This seal lies between a motor's top and a cable hood 37 mm long and 32 mm wide, which stands 1.0 to 1.4 mm above its tapering castings on four 5 mm feet, 8 and 26 mm from its mouth and 12.3 mm off the middle. Cables of 5 and 4.2 mm enter 2.9 and 3.3 mm either side of the middle, 3.8 mm above the hood's underside, through an arch 14.4 mm wide and 7.6 mm high, and a rib 4 to 5 mm inside presses them down. Measured from the mouth, 12 mm wide openings lead to the encoder (5.5 to 14.5 mm, ending at a seam between castings, where its cores bend down) and to a brake (24 to 35.7 mm), from which two thin wires (0.14 mm² in PTFE, 0.8 to 1 mm thick) rise at 33 mm and no lining dust may pass; the case reaches 96 °C, and 20,000 are made a year.

One NBR moulding does every job, so there is a single piece to thread on the cables and no joint between gasket and grommet.

The sheet is 1.3 mm thick at its thinnest. The hood's feet pass through it and stop the hood after 0.3 mm of squeeze, which limits the squeeze to 23% however hard the screws are turned. Its underside follows the castings and fills their seam.

At the mouth a 3.2 mm thick arch is 0.2 mm larger than its opening all round, and its holes are 0.3 mm smaller than the cables. Two saddles run on under the hood's rib, which presses the jackets into them against a pull.

Collars with 0.9 mm walls line both openings. The brake's is closed by a 2.5 mm wall against the dust. Two round wires in one hole would leave a gap on either side where they touch, so each has its own 0.7 mm hole, 1 mm off the middle and 0.1 to 0.3 mm smaller than the wire. The hollow hood doesn't press the sheet between the two openings, so dust could creep under it to the encoder past a collar just as large as its opening: the brake's collar is 0.2 mm larger all round. The sheet is 1.5 to 1.6 mm thick there, so a 1.5 mm wall would end above the opening and let the collar's flat sides bend inward; the 2.5 mm wall reaches 0.9 mm into the opening and holds them against it. An 8.5 mm hole at the seam cuts through the encoder collar's wall there and gives the cores room to bend. At 96 °C NBR is near its limit, so its ageing has to be tested.

The part in CadQuery (millimetres):

```python
"""Encoder grommet."""

from math import radians, tan
import cadquery as cq

FRAME = 86
HALF = FRAME / 2
LUG = 28.5  # half the width of a side, between the corner recesses
BELL_L, STACK_L, HOUSING_L, COVER_L = 16.5, 47, 41.5, 17
SEAM_R = 1.4
STOCK = 0.5
DRAFT = 1
HOUSING_DRAFT = 0.6
ENCODER_HOOD = dict(at=-136, way=-1, length=37, foot=16,
                    screws=[(x, y) for x in (-8, -26) for y in (-12.3, 12.3)], grommet=(14, 7.6),
                    cables=[(-2.9, 5), (3.3, 4.2)], collar=3.4)
HOOD_DRAFT = 3
HOOD_FOOT_D = 5
JAW_GRIP = 0.9
SADDLE_TO = 5.8
SEAL_GAP, GROMMET_L, CABLE_H = 1, 3.2, 3.8
SEAL_SQUEEZE, ARCH_SQUEEZE, CABLE_SQUEEZE = 0.3, 0.2, 0.15  # 16 to 23% of the rubber
BRAKE_WINDOW = (-20.3, -32, 12)  # in the brake housing
ENCODER_WINDOW = (4, -9, 12)  # open to the cover's rim
WINDOW_R, COLLAR_T, COLLAR_SQUEEZE = 3.2, 0.9, 0.2  # only the brake's collar is squeezed, to keep its dust in
BEND_ROOM_D = 8.5  # in the gasket, where the encoder's cores bend down over the housing's rounded edge
DUST_WALL_T = 2.5  # the gasket shuts the brake's window; this wall reaches into it, and backs the collar
TAIL_HOLE_AT, TAIL_HOLE_Y, TAIL_HOLE_D = -103, 1, 0.7  # a tight hole for each of the coil's two tails
STACK_FRONT = -BELL_L
STACK_REAR = STACK_FRONT - STACK_L
HOUSING_AT = STACK_REAR - BELL_L
COVER_AT = HOUSING_AT - HOUSING_L


def lean(length, angle):
    return abs(length) * tan(radians(angle))


def grommet_outline(hood, over=0):
    width, height = hood["grommet"]
    top = height + over
    foot_x = width / 2 + over + lean(CABLE_H, HOOD_DRAFT)
    top_x = foot_x - lean(top, HOOD_DRAFT)
    return (
        cq.Sketch()
        .polygon([(-foot_x, 0), (foot_x, 0), (top_x, top), (-top_x, top), (-foot_x, 0)])
        .vertices(">Y")
        .fillet(CABLE_H + over)
    )


def motor_top(hood, sunk=0):
    """What a hood stands on, with the castings' drafts and seams, lowered by sunk."""
    line = [(0, -HALF), (0, 0)]
    for rim, length, angle in ((STACK_REAR, BELL_L, DRAFT), (HOUSING_AT, HOUSING_L, HOUSING_DRAFT), (COVER_AT, COVER_L, DRAFT)):
        fall = lean(length + STOCK - SEAM_R, angle)
        line += [(rim, -lean(STOCK, angle)), (rim - length + SEAM_R, -fall), (rim - length, -fall - SEAM_R / 2)]
    line.append((line[-1][0], -HALF))
    points = [(hood["way"] * (station - hood["at"]), z - SEAL_GAP - sunk) for station, z in line]
    return cq.Workplane("XZ").polyline(points).close().extrude(LUG, both=True)


def window_plug(hood, rim, window, depth, inset=0):
    """Fills a window of the castings, as it lies under a hood, from z = 0 down to depth."""
    z0, z1, width = window
    x = hood["way"] * (rim + (min(z0, 0) + z1) / 2 - hood["at"])
    return (
        cq.Workplane(origin=(x, 0, 0))
        .rect(min(z0, 0) - z1 - 2 * inset, width - 2 * inset)
        .extrude(-depth)
        .edges("|Z")
        .fillet(WINDOW_R - inset)
    )


def hood_seal(hood, *windows):
    """Gasket and cable grommet in one, with a collar that lines each (rim, window) of the castings.

    It is drawn unsqueezed. The hood stands on z = 0; the underside follows the motor's top, with a bead in the seam.
    """
    seal = (
        cq.Workplane(origin=(-hood["length"] / 2, 0, 0))
        .rect(hood["length"], 2 * hood["foot"] - 0.6)
        .extrude(-hood["collar"])
        .edges("|Z")
        .fillet(1)
    )
    feet = cq.Workplane().pushPoints(hood["screws"]).circle(HOOD_FOOT_D / 2 + 0.1).extrude(hood["collar"], both=True)
    seal = seal.cut(feet).cut(motor_top(hood, SEAL_SQUEEZE))
    for rim, window in windows:
        seal = seal.union(window_plug(hood, rim, window, hood["collar"]))
        seal = seal.cut(window_plug(hood, rim, window, hood["collar"], COLLAR_T))

    seal = seal.union(cq.Workplane("YZ").placeSketch(grommet_outline(hood, ARCH_SQUEEZE)).extrude(-GROMMET_L))
    for y, diameter in hood["cables"]:  # the saddles rise into the hood's jaws
        height = CABLE_H - diameter / 3
        saddle = (
            cq.Workplane("YZ", origin=(-GROMMET_L, y, height / 2))
            .rect(JAW_GRIP * diameter, height)
            .extrude(GROMMET_L - SADDLE_TO)
        )
        seal = seal.union(saddle)
    for y, diameter in hood["cables"]:
        cable = cq.Workplane("YZ", origin=(0, y, CABLE_H)).circle(diameter / 2 - CABLE_SQUEEZE).extrude(-SADDLE_TO)
        seal = seal.cut(cable)
    return seal


z0, z1, width = BRAKE_WINDOW
brake_window = (z0 + COLLAR_SQUEEZE, z1 - COLLAR_SQUEEZE, width + 2 * COLLAR_SQUEEZE)  # as the collar fills it
seal = hood_seal(ENCODER_HOOD, (HOUSING_AT, brake_window), (COVER_AT, ENCODER_WINDOW))
seal = seal.union(window_plug(ENCODER_HOOD, HOUSING_AT, brake_window, DUST_WALL_T))

tail_holes = (
    cq.Workplane()
    .pushPoints([(ENCODER_HOOD["at"] - TAIL_HOLE_AT, y) for y in (-TAIL_HOLE_Y, TAIL_HOLE_Y)])
    .circle(TAIL_HOLE_D / 2)
    .extrude(ENCODER_HOOD["collar"], both=True)
)
bend_room = (
    cq.Workplane(origin=(ENCODER_HOOD["at"] - COVER_AT, 0, 0))
    .circle(BEND_ROOM_D / 2)
    .extrude(ENCODER_HOOD["collar"], both=True)
)

result = seal.cut(tail_holes).cut(bend_room)
```
